- Seals a round 6 mm signal cable where it leaves a plastic motor cover.
- Datum: the outlet's flat outer face, on the cable's axis.
- Seat in the cover: 9 mm across, 3 mm deep, with a 6.6 mm hole in its floor.
- A steel plate, 1.52 mm thick, is screwed flat on the outer face and presses the seal. Its hole is 7.4 mm.
- The plate's edge must not touch the cable.
- Room: up to 1 mm beyond the plate.
- The cable's pull is taken elsewhere.
- Splashing water and dust to IP55, 40 C ambient.
- 20,000 a year.

The seal has to grip the cable and fill its seat, and the plate is what drives it. The body is 9 mm across and 3.5 mm high, so the plate shortens it by 0.5 mm, or 14%, when it meets the cover. The bore is 5.6 mm, which stretches over the 6 mm cable and grips it before anything is tightened.

A neck of 7.4 mm rises 1.52 mm above the shoulder. It lines the plate's hole over the full thickness and keeps steel off the jacket. The shoulder left around it is 0.8 mm wide, and the plate bears on that. Rubber does not compress, so what is displaced moves out along the neck.

NBR withstands water and dust at 40 C and costs little. The stepped ring has no undercut and comes from a simple compression mould.

The model, in CadQuery:

```python
"""Grommet. z = 0 is the seat's floor, 3 mm below the outlet's outer face; z points out of the cover."""

import cadquery as cq

PLATE_T = 1.52
GROMMET_D = 9
GROMMET_SEAT = 3
GROMMET_NECK = 7.4
SIGNAL_D = 6
SEAL_SQUEEZE = 0.2

grommet = (
    cq.Workplane("XY")
    .circle(GROMMET_D / 2)
    .extrude(GROMMET_SEAT + 0.5)
    .faces(">Z")
    .workplane()
    .circle(GROMMET_NECK / 2)
    .extrude(PLATE_T)
    .faces(">Z")
    .workplane()
    .hole(SIGNAL_D - 2 * SEAL_SQUEEZE)
)

result = grommet
```
